- Job: closes the lower end of a single-acting lift ram in a forklift mast, lets the oil in and stands on the mast's foot plate.
- Datum: the top of that plate, on the ram's axis. The plate is 25 mm thick, with an 11 mm hole for an M10 x 35 screw from below.
- Ram tube: steel, 50 mm outside, 40 mm bore, starting 47 mm above the datum.
- Plunger: 35 mm across; when lowered, its flat 39 mm stop lands 55 mm above the datum with 8 kN. A screw head, 16 mm across and 10 mm high, hangs below the stop.
- Oil: up to 110 bar, through a valve with a taper stud M14 x 1.5, 10 mm long, from the side.
- Nothing may stand out beyond the tube except the valve.
- 400 a year.

Everything here is round about one axis except the oil port, so the base is turned from S355 bar, which welds to the tube.

The body is 50 mm across, flush with the tube, and 47 mm high. A spigot 39.8 mm across and 8 mm long centres the tube for welding, and its top is the plunger's landing. The ring left round the chamber's 35 mm mouth has about 185 mm², so 8 kN press with 43 MPa, which is light for S355.

The chamber is 28 mm across and 27 mm deep. It takes the hanging screw head, and the port enters it 36 mm above the plate, so oil gets in even with the plunger down. The wall there is 11 mm, enough for the stud's 10 mm of thread. That thread is cut after welding, so the heat can't distort it.

The chamber's mouth is turned out to 35 mm, 2 mm deep, because the lowered stop covers the whole ring. With a plain 28 mm chamber, 110 bar would push with 6.8 kN, too little to raise 8 kN, and the start would hang on oil creeping between the two faces. Through the wider mouth, oil pushes on a circle as wide as the plunger from the start, with 10.6 kN, even if none gets between the faces.

Below, an M10 thread 15 mm deep takes the holding screw. Its core hole stops 8.5 mm short of the oil.

The model, in CadQuery:

```python
"""Mast ram base."""

import cadquery as cq

RAM_BASE_H = 55
PORT_Z = 36
RAMS = {"mast": dict(rod=35, tube=50, wall=5), "free": dict(rod=50, tube=73, wall=5)}
PITCH = {3: 0.5, 4: 0.7, 5: 0.8, 6: 1, 8: 1.25, 10: 1.5, 12: 1.75, 16: 2}


def tapped(d, depth):
    """A blind thread with its core hole three pitches deeper."""
    pitch = PITCH[d]
    thread = cq.Workplane("XY").circle(d / 2).extrude(depth)
    core = cq.Workplane("XY").circle(round(d - pitch, 1) / 2).extrude(depth + 3 * pitch)
    return thread.union(core)


SPIGOT = 8
MOUTH = 2  # depth of the chamber's mouth, as wide as the plunger, so that oil can raise it off its landing


def ram_sizes(ram):
    r = RAMS[ram]
    return r["rod"] / 2, r["tube"] / 2 - r["wall"], r["tube"] / 2


def base_profile(ram):
    rod, bore, tube = ram_sizes(ram)
    return [
        (0, 0),
        (tube - 1, 0),
        (tube, 1),
        (tube, RAM_BASE_H - SPIGOT),
        (bore - 0.1, RAM_BASE_H - SPIGOT),
        (bore - 0.1, RAM_BASE_H - 0.8),
        (bore - 0.9, RAM_BASE_H),
        (rod, RAM_BASE_H),
        (rod, RAM_BASE_H - MOUTH),
        (14, RAM_BASE_H - MOUTH),
        (14, PORT_Z - 8),
        (0, PORT_Z - 8),
    ]


def make_ram_base(ram):
    base = cq.Workplane("XZ").polyline(base_profile(ram)).close().revolve(360, (0, 0), (0, 1))
    port = cq.Workplane("YZ", origin=(0, 0, PORT_Z)).circle(14 / 2).extrude(RAMS[ram]["tube"])
    return base.cut(tapped(10, 15)).cut(port)


result = make_ram_base("mast")
```
